Right half of a toy robot's pelvis. It carries one leg, hangs from the torso and houses the rocker that links both legs.

- Datum: the hip's axis at the robot's middle plane, where the halves meet.
- Left half: held by two 2.6 x 8 mm screws, put in from this half. Its 5.4 mm bosses end at the seam, one 13.2 mm in front of the axis and 3 mm below it, the other 13.4 mm behind and 1.5 mm above.
- Thigh: bores of 14.2 mm at 24.9–28.5 mm out and 13.85 mm at 41–45 mm out; swings 12° each way. A 9 mm washer keeps it on, over a face 46.6 mm out with a 6.5 mm hole.
- Leg link: 5.1 mm eye, 7.8 mm thick, centred 39 mm out, 22 mm behind and 1.5 mm below the axis.
- Torso: a 2.3 mm slot, 17.65–19.95 mm up, starting 12.3 mm out. The bosses of its belt screw cross the pelvis from front to back on the middle plane, 13 mm up; they are 6.1 mm thick at the front wall and 8.2 mm at the back.
- Rocker: upright pivot on the middle plane; 7 mm stub, 11.6 mm hub, arm 6 mm high centred 16.5 mm down. It must stop at 7.5° each way.
- Centring spring: 6.2 x 13 mm, lying across, 12 mm behind the pivot and 9.9 mm down. It lies in a window of the rocker's tail, which is 2 mm thick and reaches 17.5 mm behind the pivot.
- Load: 10 N on one foot, 47 mm out.
- 100,000 a year.

The robot's weight on one foot settles the hip. 10 N acting 22.5 mm beyond the pelvis's flank bends the journal by 225 N mm. A 14 mm tube with a bore of about 10.9 mm has a section modulus of 170 mm³, so it sees 1.3 MPa, which leaves room for a child's shove. The tube runs on to the middle plane and is braced to the top and both screws. A 6 mm post on its end spaces the washer, so the screw keeps the thigh on without clamping it.

A 5 mm pin on a thicker root carries the leg link. A flange 1.7 mm thick drops into the torso's slot.

For the rocker, half-round seats at the seam form its bearings. The arm's window narrows to 12.8 mm at the flank, and its sides are the stops. Two ribs with windows seat the spring.

All of this opens to the seam or lies along the hip's axis, so ABS in a two-plate mould does it without slides.

The part in CadQuery (millimetres):

```python
"""Right pelvis. From the hip's axis at the seam, x runs back, y up and z to the left, so this half lies at negative z."""

import math
import cadquery as cq

WALL = 1.6
RIB_DRAFT = 0.011
SHUT_OFF = 0.055
SINK = 0.5  # a room reaches this far past its parting
PLAY = 0.3
INNER = -1
PILOT = 2.1
CLEAR = 2.9
BOSS = 5.4
WELL = 5.3
WELL_BOSS = 8.0
FLOOR = 1.8
SPIGOT = 1.2
TALL = 70
RIB = 1.1


def blends(lines, radii, closed):
    """The straights and corner rounds of a run of points, each as its poles (point, next point, share of the way)."""
    count = len(radii)
    cuts = []
    for i in range(count if closed else count - 1):
        j = (i + 1) % count
        long = max((line[j] - line[i]).Length for line in lines)
        a, b = radii[i] / long, radii[j] / long
        cuts.append((a / (a + b), b / (a + b)) if a + b > 0.9 else (a, b))
    runs = []
    for i, (a, b) in enumerate(cuts):
        j = (i + 1) % count
        if a + b < 0.95:
            runs.append([(i, j, a), (i, j, 1 - b)])
        if b:
            runs.append([(i, j, 1 - b), (j, j, 0), (j, (j + 1) % count, cuts[j][0])])
    return runs


def mitre(normals, depth):
    """The shift that takes a corner point in by depth from each of its faces."""
    mean = sum(normals, cq.Vector()).normalized()
    units = (cq.Vector(1, 0, 0), cq.Vector(0, 1, 0), cq.Vector(0, 0, 1))
    rows = [sum((n * n.toTuple()[k] for n in normals), unit * 0.03) for k, unit in enumerate(units)]
    want = (sum(normals, mean * 0.03) * -depth).toTuple()
    duals = [rows[(k + 1) % 3].cross(rows[(k + 2) % 3]) for k in range(3)]
    return sum((d * w for d, w in zip(duals, want)), cq.Vector()) * (1 / rows[0].dot(duals[0]))


def facing(points):
    """The normal of a flat polygon."""
    return sum((a.cross(b) for a, b in zip(points, points[1:] + points[:1])), cq.Vector()).normalized()


def set_in(cage, depth, sink):
    """The cage moved in by depth. Its flat end stays flat, and its rim goes past the parting by sink."""
    count, last, end = len(cage[0]), len(cage) - 1, facing(cage[-1])
    moved = []
    for k, line in enumerate(cage):
        moved.append([])
        for i, p in enumerate(line):
            across = [(line[(i + s) % count] - p) * s for s in (-1, 1)]
            along = [(cage[k + s][i] - p) * s for s in (-1, 1) if 0 <= k + s <= last]
            normals = [a.cross(b).normalized() for a in across for b in along]
            shift = mitre(normals + ([end] * 2 if k == last else []), depth)
            if k == 0:
                shift = cq.Vector(shift.x, shift.y, -sink)
            if k == last:
                shift = shift - end * (shift.dot(end) + depth)
            moved[-1].append(p + shift)
    return moved


def loop(runs):
    """The closed wire of a ring of Bezier curves, each given by its poles."""
    return cq.Wire.assembleEdges([cq.Edge.makeBezier(list(poles)) for poles in runs])


def skin(band):
    """The faces of a band around a body: ruled between two rows of poles, rounded over three."""
    if len(band[0]) == 2:
        return [cq.Face.makeRuledSurface(*[cq.Edge.makeBezier(list(row)) for row in poles]) for poles in band]
    sections = []
    for t in (k / 12 for k in range(13)):
        u, v, w = (1 - t) ** 2, 2 * t * (1 - t), t ** 2
        sections.append(loop([[a * u + b * v + c * w for a, b, c in zip(*poles)] for poles in band]))
    return [face for face in cq.Solid.makeLoft(sections).Faces() if face.geomType() != "PLANE"]


def mound(rings, radii, depth=0.0, side=1):
    """A body of outlines stacked on the parting: curved patches over its rounded edges, and flat faces on its ends.
    rings: (height, edge radius, outline), anticlockwise. radii: of the outlines' corners. depth: how far it is set in;
    side: of the parting."""
    def lidded(lines):
        centre = sum(lines[-1], cq.Vector()) * (1 / len(lines[-1]))
        return lines + [[p + (centre - p) * 0.5 for p in lines[-1]]]

    cage = [[cq.Vector(*p, z) for p in outline] for z, _, outline in rings]
    rounds = blends(cage, radii, True)
    bands = blends(list(zip(*lidded(cage))), [r for _, r, _ in rings] + [0], False)[:-1]
    if depth:
        cage = set_in(cage, depth, SINK)
    lines = [[cq.Vector(p.x, p.y, side * p.z) for p in line] for line in lidded(cage)]
    mix = lambda points, run: [points[i] + (points[j] - points[i]) * f for i, j, f in run]
    grid = []
    for band in bands:
        levels = list(zip(*[mix(column, band) for column in zip(*lines)]))
        grid.append([[mix(level, run) for level in levels] for run in rounds])
    faces = [face for band in grid for face in skin(band)]
    for band, k in ((grid[0], 0), (grid[-1], -1)):
        faces.append(cq.Face.makeFromWires(loop([poles[k] for poles in band])))
    return cq.Solid.makeSolid(cq.Shell.makeShell(faces))


def inset(outline, depth):
    """The outline with each side moved in by depth."""
    points, moved = [cq.Vector(p[0], p[1], 0) for p in outline], []
    for before, p, after in zip(points[-1:] + points, points, points[1:] + points[:1]):
        m, n = (cq.Vector(-d.y, d.x, 0).normalized() for d in (p - before, after - p))
        moved.append((p + (m + n) * (depth / (1 + m.dot(n)))).toTuple()[:2])
    return moved


def oblong(x0, x1, y0, y1):
    return [(x0, y0), (x1, y0), (x1, y1), (x0, y1)]


def plateau(outline, z0, z1, slope):
    """A drafted pad on an outline, from z0 to z1; it narrows toward z1 by slope."""
    top = inset(outline, slope * abs(z1 - z0))
    low, high = ([(x, y, z) for x, y in ring] for ring, z in ((outline, z0), (top, z1)))
    flanks = [[low[i - 1], low[i], high[i], high[i - 1]] for i in range(len(low))]
    faces = [cq.Face.makeFromWires(cq.Wire.makePolygon(corners, close=True)) for corners in (low, high, *flanks)]
    return cq.Solid.makeSolid(cq.Shell.makeShell(faces))


def turned(profile, at=(0, 0, 0), side=1):
    """A body of revolution about z from (radius, height) points."""
    return (
        cq.Workplane(cq.Plane(at, (0.6, 0.8, 0), (0.8, -0.6, 0)))
        .polyline([(r, side * z) for r, z in profile])
        .close()
        .revolve(360, (0, 0, 0), (0, 1, 0))
        .val()
    )


def post(at, d, z0, z1, slope=RIB_DRAFT):
    """A round post or core pin of diameter d at z0, which narrows toward z1."""
    tall = abs(z1 - z0)
    return turned([(0, 0), (d / 2, 0), (d / 2 - slope * tall, tall), (0, tall)], (*at, z0), math.copysign(1, z1 - z0))


def rod(start, end, d):
    way = cq.Vector(*end) - cq.Vector(*start)
    return cq.Solid.makeCylinder(d / 2, way.Length, cq.Vector(*start), way)


def stadium(a, b, wide):
    """The corners of a slot from a to b."""
    a, b = cq.Vector(*a, 0), cq.Vector(*b, 0)
    along = (b - a).normalized() * (wide / 2)
    across = cq.Vector(-along.y, along.x, 0)
    return [p.toTuple()[:2] for p in (a - along - across, b + along - across, b + along + across, a - along + across)]


def swung(point, angle):
    """A point of the plane, turned about the origin."""
    (x, y), turn = point, math.radians(angle)
    return x * math.cos(turn) - y * math.sin(turn), x * math.sin(turn) + y * math.cos(turn)


def rooted(room, side, features):
    """Bosses and ribs, ended in the middle of the wall: room is the body set in by half a wall."""
    outside = cq.Workplane("XY").box(1000, 1000, 150).translate((0, 0, side * 75.2)).val().cut(room)
    return features[0].fuse(*features[1:]).cut(outside).clean()


def column(at, d, tip, side):
    """A post that hangs from the wall and is d thick at its tip."""
    return post(at, d + 2 * RIB_DRAFT * TALL, tip + side * TALL, tip)


def bosses(places, side):
    """Screw bosses of the half that the screws go in from. places: (x, y, level at which the halves' bosses meet)."""
    return [column((x, y), WELL_BOSS, z - side * SPIGOT, side) for x, y, z in places]


def well(place, side):
    """The well of a screw's head, its hole, and the socket that centres the boss of the other half."""
    seat = BOSS / 2 + 0.12
    profile = [(0, -SPIGOT - 0.05), (seat + 0.35, -SPIGOT - 0.05), (seat, -SPIGOT + 0.3), (seat, 0), (CLEAR / 2, 0), (CLEAR / 2, FLOOR), (WELL / 2, FLOOR)]
    return turned(profile + [(WELL / 2 + RIB_DRAFT * TALL, FLOOR + TALL), (0, FLOOR + TALL)], place, side)


def pilot(place, side, deep, d=PILOT, slope=0.0095):
    """A cored hole with a lead-in."""
    profile = [(0, -0.05), (d / 2 + 0.35, -0.05), (d / 2, 0.3), (d / 2 - slope * deep, deep), (0, deep)]
    return turned(profile, place, side)


def rib(a, b, edge, side, thick=RIB, tall=TALL):
    """A rib from a to b that hangs from the wall down to its free edge."""
    return plateau(inset(stadium(a, b, thick), -0.0095 * tall), edge + side * tall, edge, slope=0.0095)


def notch(outline, high, side, slope):
    """A window that is open to the parting."""
    return plateau(inset(outline, -slope * 12), -12 * side, high * side, slope)


def dent(outline, floor, side, slope=0.05, tall=30):
    """A recess from outside, with that outline on its floor."""
    return plateau(inset(outline, -slope * tall), side * (floor + tall), side * floor, slope)


def several(*shapes):
    return cq.Workplane("XY").newObject(list(shapes))


HIP_Y = 39
HIP_Z = 190
HIP_SWING = 12
HIP_PIN = (22, -1.5)
LINK_THICK = 7
JOURNAL, JOURNAL_END, HIP_POST, HIP_POST_END = 14, 5.7, 6, 7.9  # the journal runs through the thigh; the post on its end only spaces the washer
PELVIS_HALF = 24.5
ROCKER_Y = -16.5
ROCKER_ARM = 27
HIP_PIN_D = 5
PELVIS = [(-9, -22.5), (9, -22.5), (21.5, -9), (22, 15.7), (-21.5, 15.7), (-21, -9)]
PELVIS_SIDE = [(-6, -13), (6, -13), (16.5, -6), (18.5, 14.9), (-18.5, 14.9), (-16.5, -6)]
PELVIS_SEAT = [(6, -17), (22, -12.5), (26.6, -4), (26.6, 1.6), (6, 1.6)]
PELVIS_NECK, PELVIS_TOP, PELVIS_FLANGE = 12, 21.5, (17.95, 19.65)
PELVIS_SCREWS = [(-13.2, -3, 0), (13.4, 1.5, 0)]
BELT_SCREW_Z, HIP_PILOT = 203, 8.5
ROCKER_HUB, ROCKER_STUB, ROCKER_HALF, ROCKER_TIP, TAIL_Y, TAIL_THICK = 11.6, 7, 3, (3.4, 23.8), -9.9, 2
RETURN_X, RETURN_WINDOW = 12, 13  # the centring spring lies in a window of the rocker's tail and of two ribs
RETURN_D = 6.2
CROTCH_END = 11  # under the rocker's window, the wall ends square this far from the seam
rocker_angle = lambda hip: math.degrees(math.asin(-ROCKER_Y * math.tan(math.radians(hip)) / ROCKER_ARM))
ROCKER_WINDOW = swung(ROCKER_TIP, -rocker_angle(HIP_SWING))[0] + 0.22  # half its width


def pelvis_body(side, depth=0.0):
    body = mound([(0, 0, PELVIS), (14, 8, inset(PELVIS, 0.5)), (PELVIS_HALF, 1.5, PELVIS_SIDE)], [8, 8, 9, 1.5, 1.5, 9], depth, side)
    neck = plateau(inset(oblong(-20.9, 21.4, 5, PELVIS_TOP), depth), -side * SINK * (depth > 0), side * (PELVIS_NECK - depth), slope=0.018)
    r, end = JOURNAL / 2 - depth, HIP_Y + JOURNAL_END - depth
    journal = turned([(0, PELVIS_HALF - 3), (r + 0.03, PELVIS_HALF - 3), (r - 0.19, end - 0.8), (r - 0.9, end), (0, end)], side=side)
    seat = mound([(0, 0, PELVIS_SEAT), (11, 7, inset(PELVIS_SEAT, 0.4)), (22.5, 2, [(9, -11), (16, -7.5), (19, -3), (19, 0.6), (9, 0.6)])], [1, 8, 5, 1, 1], depth, side)
    return body.fuse(neck, journal, seat).clean()


def pelvis_windows(side):
    belt, wide = BELT_SCREW_Z - HIP_Z, ROCKER_WINDOW
    stop = plateau(oblong(-wide, wide, ROCKER_Y - ROCKER_HALF - 0.5, ROCKER_Y + ROCKER_HALF + 0.55), -side, side * 26, slope=RIB_DRAFT)  # its sides end the stride
    return [stop, rod((0, ROCKER_Y - 7, 0), (0, ROCKER_Y, 0), ROCKER_STUB + PLAY), rod((17, belt, 0), (26, belt, 0), WELL_BOSS + 0.9), rod((-26, belt, 0), (-17, belt, 0), BOSS + 1.1)]


def crotch_notch(side):
    """Blunts the lower edge of the rocker's window."""
    return dent(oblong(-ROCKER_WINDOW, ROCKER_WINDOW, ROCKER_Y - 10, ROCKER_Y - ROCKER_HALF), CROTCH_END, side, slope=SHUT_OFF)


side = INNER

room, half = pelvis_body(side, WALL), RETURN_D / 2 - 0.15
seats = [notch(oblong(RETURN_X - half, RETURN_X + half, TAIL_Y - 4, TAIL_Y + 4), RETURN_WINDOW / 2, side, slope=RIB_DRAFT), rod((0, TAIL_Y - 4, 0), (0, TAIL_Y, 0), ROCKER_HUB + PLAY)]
ribs = [rib((start, TAIL_Y + way * (TAIL_THICK / 2 + 1.1)), (25, TAIL_Y + way * (TAIL_THICK / 2 + 1.1)), side * 0.25, side, 1.3, 26).cut(*seats) for start, way in ((-21, -1), (7.6, 1))]
inside = bosses(PELVIS_SCREWS, side) + ribs  # the ribs seat the spring, and the lower one is the rocker's bearing
inside += [column((0, 0), JOURNAL + 0.2, side * 0.25, side), rib((0, 7), (0, 24), side * 5.5, side, tall=22)]  # the journal goes on to the seam, braced to the top and to both screws
inside += [rib((u / 2, v / 2), (u * 0.85, v * 0.85), side * (SPIGOT + 0.3), side, tall=26) for u, v, _ in PELVIS_SCREWS]
shoulder, end, hollow = HIP_Y - LINK_THICK / 2 - 0.7, HIP_Y + JOURNAL_END, JOURNAL - 2 * WALL
pin = [(0, 0), (3.7, 0), (3.1, shoulder), (HIP_PIN_D / 2, shoulder), (HIP_PIN_D / 2 - 0.06, HIP_Y + 2.6), (HIP_PIN_D / 2 - 1.3, HIP_Y + 4.2), (0, HIP_Y + 4.2)]

result = (
    cq.Workplane(obj=pelvis_body(side))
    .union(several(plateau(oblong(-15, 15, *PELVIS_FLANGE), side * (PELVIS_NECK - 0.5), side * (PELVIS_NECK + 7), slope=RIB_DRAFT)))  # held by the torso
    .union(several(turned(pin, (*HIP_PIN, 0), side)))  # the thigh link's pin
    .cut(several(room, pilot((*HIP_PIN, 0), side, shoulder - 2, 3.6)))
    .union(several(rooted(pelvis_body(side, WALL / 2), side, inside)))
    .cut(several(*[well(p, side) for p in PELVIS_SCREWS], post((0, 0), hollow + 0.6, 0, side * (end - WALL), 0.0095)))
    .union(several(
        post((0, 0), HIP_POST, side * (end - 0.5), side * (HIP_Y + HIP_POST_END), 0.0095),
        post((0, 0), BOSS, side * (end - 1), side * (HIP_Y + HIP_POST_END - HIP_PILOT - 1)),
    ))
    .cut(several(pilot((0, 0, side * (HIP_Y + HIP_POST_END)), -side, HIP_PILOT), *pelvis_windows(side), crotch_notch(side)))
)
```
